This piece joins a landing leg to the underside of a drone's body. Datum is the point where the leg's axis meets that level underside; x points outward, toward the foot.

The leg is an 18 mm tube, leaning 21 degrees from vertical. It ends 5.8 mm short of the datum, measured along its axis, and has to come out for replacement. Four M4 screws come down through the floor at x -17 and +3, y ±17. An arm with a hose runs outward 65 mm away on the +y side, so whatever grips the leg must be reached from the -y side.

In a hard landing the foot, 144 mm further out, is pushed up with 200 N. The piece gets mud and daily washing. 4,000 a year of this hand.

The landing load tries to tear the inner edge off the floor: 200 N x 0.144 m = 29 N m. Over the roughly 26 mm from the inner screws to the flange's outer edge, that is 1.1 kN on two M4 screws, which they carry easily. The flange is 6 mm thick with a lug for each screw, and two gussets run from it to the collar.

The leg sits in a split collar, 24 mm outside, so it comes out by loosening two M3 screws. It enters 32 mm. The slit stops 13 mm below the datum, which leaves the neck whole where it flares into the flange. The clamp's ears are turned 22 degrees toward -y, away from the arm. Both clamp screws go in through 3.2 mm clearance holes in the -y ear, and the M3 threads are in the +y ear. Drilled the other way round, the same casting would turn the screws' heads to the arm, where they can't be reached from the -y side.

It is die-cast in A380 along the leg's axis, which forms collar and neck directly; one slide makes the ears. The bore is then finished to 18 mm, and the threads are tapped.

CAD program (build123d, mm):

```python
"""Leg socket, from where the leg's axis meets the body's underside. It is drawn with z up the leg, 21 degrees off the vertical,
and with x toward the clamp's ears, turned 22 degrees about the leg from outward toward the brief's -y."""

from functools import cache
from math import cos, radians, sin, tan
from build123d import *

ARM_Z = 425  # height of the arms' axes above the ground
DRAFT = 1
BODY_BOTTOM = -30
SKID_D = 18
FOAM_D = 38
SKID_Z = FOAM_D / 2
LEG_LEAN = 21
LEG_D = 18
LEG_TOP = (ARM_Z + BODY_BOTTOM - SKID_Z) / cos(radians(LEG_LEAN))
LEG_SPAN = (SKID_D / 2, 397)  # the leg stands on the skid
EAR_HOLE, EAR_BOSS, EAR_HALF, EAR_SLIT, EAR_LIP = 14.5, 8, 6.5, 2.2, (14, 4)  # the screw bosses of the legs' clamps, and the lips along their slits
LEG_SOCKET_L, LEG_SOCKET_D, SOCKET_CLAMP_SCREWS, SOCKET_SKEW = 38, 24, (-22, -33), 22
LEG_FLANGE_T, LEG_LUG, SOCKET_FLARE, SOCKET_SLIT = 6, 12, (15.5, -17), -13
LEG_SCREWS = [(x, y) for x in (-17, 3) for y in (17, -17)]


def turned(x, y, angle):
    return x * cos(radians(angle)) - y * sin(radians(angle)), x * sin(radians(angle)) + y * cos(radians(angle))


def hole(at, along, d, depth, tap=0, ream=False, flat=False):
    """A drilled hole; tap is the length of its thread, d then the thread's size."""
    return dict(at=tuple(at), along=tuple(along), d=d, depth=depth, tap=tap, ream=ream, flat=flat)


PITCH = {3: 0.5, 4: 0.7, 6: 1}
UP = (0, 0, 1)
ALONG = Plane.YZ.location


def drill(holes):
    """Cuts holes from the part being built."""
    cutters = []
    for h in holes:
        r = (h["d"] - PITCH[h["d"]] if h["tap"] else h["d"]) / 2
        side = [(h["d"] / 2, 0), (h["d"] / 2, h["tap"]), (r, h["tap"])] if h["tap"] else [(r, 0)]
        outline = [(0, 0), *side, (r, h["depth"]), (0, h["depth"] + (0 if h["flat"] else 0.6 * r))]
        cutters.append(Plane(h["at"], z_dir=h["along"]).location * spun(outline[:3] + outline[-1:] if h["tap"] == h["depth"] else outline))
    add(cutters, mode=Mode.SUBTRACT)


def spun(outline, axis=Axis.Z):
    """An outline of (radius, length) revolved about Z or X."""
    with BuildPart() as part:
        with BuildSketch(Plane.XZ):
            with BuildLine():
                Polyline([p if axis == Axis.Z else p[::-1] for p in outline], close=True)
            make_face()
        revolve(axis=axis)
    return part.part


def shape(corners, radius=0):
    """A polygon with rounded corners."""
    with BuildSketch() as sketch:
        with BuildLine():
            Polyline(corners, close=True)
        make_face()
        if radius:
            fillet(sketch.vertices(), radius)
    face = sketch.face()
    return face if face.normal_at().Z > 0 else -face


def post(d, z0, z1, draft=DRAFT):
    """A round boss or pin, d across at z0, that narrows toward z1."""
    return spun([(0, z0), (d / 2, z0), (d / 2 - abs(z1 - z0) * tan(radians(draft)), z1), (0, z1)])


def pad(face, z0, z1, draft=DRAFT):
    """A face raised from z0 to z1, narrowing as it goes."""
    with BuildPart() as part:
        extrude(Pos(Z=z0) * face, abs(z1 - z0), taper=draft)
        if (part.part.center().Z > z0) != (z1 > z0):
            mirror(about=Plane.XY.offset(z0), mode=Mode.REPLACE)
    return part.part


def oblong(x, y, radius=0):
    return shape([(x[0], y[0]), (x[1], y[0]), (x[1], y[1]), (x[0], y[1])], radius)


def ear_holes(heights):
    """Clamp screws pass through the -y ear, whose side is free for the key, and are tapped into the +y ear."""
    return [h for z in heights for h in (hole((EAR_HOLE, -EAR_HALF - 0.3, z), (0, 1, 0), 3.2, EAR_HALF - 0.4),
                                         hole((EAR_HOLE, EAR_SLIT / 2, z), (0, 1, 0), 3, EAR_HALF + 1.5, tap=EAR_HALF + 0.2))]


def wedge(half, start, end, low, high):
    """A block along x that narrows toward its end, twice as wide as given at the ears' screws."""
    widths = [(x, half + (EAR_HOLE - x) * (tan(radians(1.5)) if end > start else -tan(radians(2.5)))) for x in (start, end)]
    with BuildPart() as part:
        extrude(Pos(Z=low) * shape([*widths, *((x, -y) for x, y in widths[::-1])]), high - low, dir=UP)
    return part.part


def clamp_ears(heights, low, high):
    """A round-nosed boss for each screw, on the two lips of the slit."""
    r, root = EAR_BOSS / 2, LEG_D / 2 - 1
    with BuildPart() as ears:
        with BuildSketch(Plane.XZ):
            with Locations([(EAR_HOLE, z) for z in heights]):
                Circle(r)
                Polygon(turned(r, 0, 84), (root - EAR_HOLE, r + 0.7), (root - EAR_HOLE, -r - 0.7), turned(r, 0, -84), align=None)
        extrude(amount=EAR_HALF + 1, both=True)
        add(wedge(EAR_HALF, root, EAR_HOLE + EAR_BOSS, low, high), mode=Mode.INTERSECT)
        add(ALONG * pad(oblong((-EAR_LIP[1] - 0.5, EAR_LIP[1] + 0.5), (low, high), 1.5), root, EAR_LIP[0], 5))
    return ears.part


def clamp_slit(low, high):
    return wedge(EAR_SLIT / 2 + 0.3, EAR_HOLE + EAR_BOSS, LEG_D / 2 - 2, low, high)


def leg_core(mouth, end):
    """The cored bore of a clamp, with its lead-in."""
    return Rot(Z=180) * post(LEG_D - 0.5, mouth, end, 1.7).fuse(post(LEG_D + 1.6, mouth, mouth + 3 * (1 if end > mouth else -1), 30))


FLANGE_PLANE = Rot(Z=SOCKET_SKEW) * Rot(Y=LEG_LEAN)
SOCKET_DEPTH = LEG_SPAN[1] - LEG_TOP + LEG_SOCKET_L
LEG_SOCKET_HOLES = [hole((0, 0, -LEG_SOCKET_L), UP, LEG_D, SOCKET_DEPTH), *ear_holes(SOCKET_CLAMP_SCREWS),
                    *(hole((FLANGE_PLANE * Pos(x, y)).position, -Plane(FLANGE_PLANE).z_dir, 4, 9, tap=7.6) for x, y in LEG_SCREWS)]
SOCKET_GATE = (-26.7, 9.3)
LEG_LUGS = [(x * cos(radians(LEG_LEAN)) - LEG_FLANGE_T / 2 * sin(radians(LEG_LEAN)), y) for x, y in LEG_SCREWS]  # seen along the leg


def socket_flange_plan():
    """A lug for each screw, and hollow sides between them. The gate is cut off on a flat."""
    (back, side), (front, _) = LEG_LUGS[0], LEG_LUGS[-1]
    r, middle = LEG_LUG / 2 + 0.5, (back + front) / 2
    half = [(back - r, side + r), (middle, side + r - 2), (front + r, side + r)]
    plan = Rot(Z=SOCKET_SKEW) * shape([(back - r + 4, 0), *half, *((x, -y) for x, y in half[::-1])], LEG_LUG / 2)
    return plan.split(Plane.YZ.offset(SOCKET_GATE[0]))


@cache
def leg_socket_casting():
    """From where the leg's axis meets the body: a split collar whose ears are turned aside, and a neck that flares into the flange."""
    r, low, (flare, waist) = LEG_SOCKET_D / 2, -LEG_SOCKET_L, SOCKET_FLARE
    with BuildPart() as flange:
        add(pad(socket_flange_plan(), 12, -20, 1.2))
        split(bisect_by=Plane(FLANGE_PLANE).offset(-LEG_FLANGE_T))
    with BuildPart() as socket:
        with BuildSketch(Plane.XZ):
            with BuildLine():
                collar = Polyline((0, 12), (0, low), (r - 0.6, low), (r, low + 0.6), (r + 0.35, waist))
                TangentArc(collar @ 1, (flare, 0), tangent=collar % 1)
                Polyline((flare, 0), (flare + 0.4, 12), (0, 12))
            make_face()
        revolve(axis=Axis.Z)
        gusset = pad(oblong((r - 2, 24), (-2, 2)), 12, low, 1).split(Plane((r, 0, low + 10), z_dir=(-2.6, 0, 1)))
        add([Rot(Z=SOCKET_SKEW + 180 + a) * gusset & pad(socket_flange_plan(), 12, low, 2) for a in (25, -25)])
        add([flange.part, clamp_ears(SOCKET_CLAMP_SCREWS, low + 0.1, SOCKET_SLIT - 2)])
        split(bisect_by=Plane(FLANGE_PLANE), keep=Keep.BOTTOM)
        add([leg_core(low, 12), clamp_slit(low, SOCKET_SLIT)], mode=Mode.SUBTRACT)
    return socket.part


@cache
def make_leg_socket():
    with BuildPart() as socket:
        add(leg_socket_casting())
        drill(LEG_SOCKET_HOLES)
    return socket.part


result = make_leg_socket()
```
